The wire feeder of a welding robot, 4 kg, rides on top of the elbow. Your part joins the two and also carries the last holder of the welding hose, behind the elbow.

Datum: the elbow's pivot axis for x, positive to the rear; the centre plane for y; the deck for height.

- Deck threads, M6: (−99, ±21) and (75, ±14). The deck ends at x 84.
- Feeder threads, M6: (2, ±18) and (−58, ±18), above an 8 mm insulating plate.
- Hose holder: 58 mm wide, two M5 screws at (171, ±23), pull 50 N.

The feeder is at welding voltage and the elbow is earthed. Its screws therefore sit in insulating bushes with a 16 mm flange, 2 mm thick, and an 8 mm body, and must not touch your part or the deck. Quantity: 400 a year.

One straight rail can reach all three sets of screws, so I saw it from 60 × 20 mm bar in 6061 aluminium and mill only what is needed. It is 292 mm long, from x −108 to 184, and anodised.

Insulation settles the thickness. The feeder's screws come from below, in counterbores 16.5 mm across and 14 mm deep. Under a 2 mm bush flange the M6 head then ends 6 mm above the deck, clear of earthed metal. The remaining 6 mm of rail carries the bush.

The deck screws go in from above, ahead of the insulating plate and behind it, with heads sunk 7 mm. Feeder and rail are joined on the bench first, then set on the elbow.

Two pockets from below, 44 mm wide, leave a 6 mm top and save weight. Between them stays a solid land for the rear deck screws. The M5 threads for the hose holder are 12 mm deep.

The part in build123d (millimetres):

```python
"""Feeder bracket. z counts from the elbow's pivot axis, so the deck lies at z = 202; x and y are the brief's."""

import math
from collections import namedtuple
from build123d import *

ORIGIN = (0, 0)
STOCK = 3
LEAD = 0.5
JIG_POINT = 118  # of the drills in a jig, whose reamers go as deep as they do
PITCH = {2.5: 0.45, 3: 0.5, 4: 0.7, 5: 0.8, 6: 1, 8: 1.25, 10: 1.5, 12: 1.75, 16: 1.5, 20: 1.5, 30: 1.5, 32: 1.5}  # from M16 up they are gland threads
BUSH_FLANGE = {4: 9.5, 6: 16}
CLEAR = {2.5: 2.9, 3: 3.4, 4: 4.5, 5: 5.5, 6: 6.6, 8: 9, 10: 11, 12: 13.5}


def grid(wide, high, at=ORIGIN):
    return [(at[0] + u * wide / 2, at[1] + v * high / 2) for u, v in ((1, 1), (-1, 1), (-1, -1), (1, -1))]


Flat = namedtuple("Flat", "name side level window stock corner", defaults=(STOCK + 2, 0))
Patch = namedtuple("Patch", "name side level corners stock corner")  # a flat with slanted edges
Seat = namedtuple("Seat", "name side level at d depth rough over fit", defaults=(0, 0, False))
Holes = namedtuple("Holes", "name side level points d depth kind through bore sink over point frame", defaults=("plain", False, None, 0, 0, 140, Location()))


def plain(name, side, level, points, screw, depth, **more):
    return Holes(name, side, level, points, CLEAR[screw], depth, "plain", True, **more)


def bushed(name, side, level, points, screw, depth, sunk):
    """For a screw in an insulating bush, which keeps the welding current out of the arm."""
    return Holes(name, side, level, points, screw + 2.2, depth, "plain", True, (BUSH_FLANGE[screw] + 0.5, sunk))


def tapped(name, side, level, points, thread, depth, through=False, **more):
    return Holes(name, side, level, points, thread, depth, "tap", through, **more)


CLAMP_SPAN = 46
DECK = 202
FEEDER_SCREWS = grid(60, 36, (-28, 0))
DECK_PADS = (-99, 47)
DECK_SCREWS = [(x, s * y) for x, y in ((DECK_PADS[0], 21), (75, 14)) for s in (-1, 1)]
FEEDER_BUSH = 14
RAIL_FROM = -108
RAIL_TO = 184
RAIL_WIDE = 60
RAIL_TOP = DECK + 20
RAIL_CLAMP = 171
RAIL_CLAMP_SCREWS = [(RAIL_CLAMP, s * CLAMP_SPAN / 2) for s in (-1, 1)]
RAIL_WORK = [*(Flat("lightening pocket", "-Z", RAIL_TOP - 6, (x0, -22, x1, 22), 15, 8) for x0, x1 in ((14, 64), (88, 160))),
             bushed("feeder screws", "-Z", DECK, FEEDER_SCREWS, 6, RAIL_TOP - DECK, FEEDER_BUSH),
             plain("deck screws", "+Z", RAIL_TOP, DECK_SCREWS, 6, RAIL_TOP - DECK, bore=(11, 7)),
             tapped("hose clamp screws", "+Z", RAIL_TOP, RAIL_CLAMP_SCREWS, 5, 12)]
SKETCH_ON = {"X": Plane.YZ, "Y": Plane.XZ, "Z": Plane.XY}
CUT = Mode.SUBTRACT


def spot(axis, level, at=ORIGIN):
    return Vector({"X": (level, *at), "Y": (at[0], level, at[1]), "Z": (*at, level)}[axis[-1]])


def way(side):
    return spot(side, -1 if side[0] == "-" else 1)


def facing(side, level, at=ORIGIN, x=None):
    """The place on a face whose z points out of that side."""
    return Plane(spot(side, level, at), way(x or ("+Y" if side[-1] == "X" else "+X")), way(side)).location


def outline(*corners):
    """A polygon; a corner's third number is its radius."""
    with BuildSketch() as sketch:
        Polygon(*[c[:2] for c in corners], align=None)
        for x, y, *radius in corners:
            if radius and radius[0]:
                fillet(sketch.vertices().sort_by_distance((x, y, 0))[0], radius[0])
    return sketch.face()


def window(u0, v0, u1, v1, radius=0):
    return outline((u0, v0, radius), (u1, v0, radius), (u1, v1, radius), (u0, v1, radius))


def laid(axis, level, face):
    return Pos(spot(axis, level)) * (SKETCH_ON[axis] * face)


def pad(axis, face, start, end, draft=0, mode=Mode.ADD):
    """Extrudes an outline along an axis; with draft it narrows toward the end."""
    direction, face = spot(axis, math.copysign(1, end - start)), laid(axis, start, face)
    return extrude(face if face.normal_at().dot(direction) > 0 else -face, abs(end - start), taper=draft, mode=mode)


def turned(axis, profile, at=ORIGIN, mode=Mode.ADD):
    """Revolves a section of (radius, level) corners about an axis."""
    place = facing("+" + axis, 0, at)
    revolve(place * (Plane.XZ * outline(*profile)), Axis(place), mode=mode)


def drill_size(holes):
    return {"plain": holes.d, "tap": round(round((holes.d - PITCH.get(holes.d, 0)) * 10 + 0.01) / 10, 2), "ream": holes.d - 0.2}[holes.kind]


def drill_depth(holes):
    """How far the drill's full diameter goes."""
    if holes.kind == "tap":
        return holes.depth + 2.5 * PITCH[holes.d]
    return holes.depth + (0.5 if holes.through else 1 if holes.kind == "ream" else 0)


def cutter(work):
    """The room that one seat or hole takes, below z = 0."""
    if isinstance(work, Seat):
        r, lead = work.d / 2, LEAD * work.fit
        corners = [(0, work.over), (r + lead, work.over), (r + lead, 0), (r, -lead), (r, -work.depth), (0, -work.depth)]
    else:
        r, core, deep = work.d / 2, drill_size(work) / 2, drill_depth(work)
        full = work.depth + 2 * PITCH[work.d] * work.through if work.kind == "tap" else deep if work.through or work.point == JIG_POINT else work.depth
        mouth = [(work.bore[0] / 2, work.over), (work.bore[0] / 2, -work.bore[1]), (r, -work.bore[1])] if work.bore else [(work.sink / 2, 0), (r, r - work.sink / 2)] if work.sink else [(r, work.over)]
        corners = [(0, work.over), *mouth, (r, -full), (core, -full), (core, -deep), (0, -deep - core / math.tan(math.radians(work.point / 2)))]
    with BuildPart() as room:
        turned("Z", list(dict.fromkeys(corners)))
    return room.part


def removed(work):
    """What one feature takes away, in place."""
    if isinstance(work, (Flat, Patch)):
        face = window(*work.window, work.corner) if isinstance(work, Flat) else outline(*((*at, work.corner) for at in work.corners))
        return [pad(work.side[1], face, work.level, work.level + work.stock * (1 if work.side[0] == "+" else -1), mode=Mode.PRIVATE)]
    tool = cutter(work)
    if isinstance(work, Seat):
        return [facing(work.side, work.level, work.at) * tool]
    return [work.frame * facing(work.side, work.level, at) * tool for at in work.points]


def machine(features):
    """Faces first, then bores, then holes."""
    for kind in (Flat, Patch, Seat, Holes):
        if rooms := [room for work in features if isinstance(work, kind) for room in removed(work)]:
            add(rooms, mode=CUT)


with BuildPart() as rail:
    pad("Z", window(RAIL_FROM, -RAIL_WIDE / 2, RAIL_TO, RAIL_WIDE / 2), DECK, RAIL_TOP)
    machine(RAIL_WORK)

result = rail.part
```
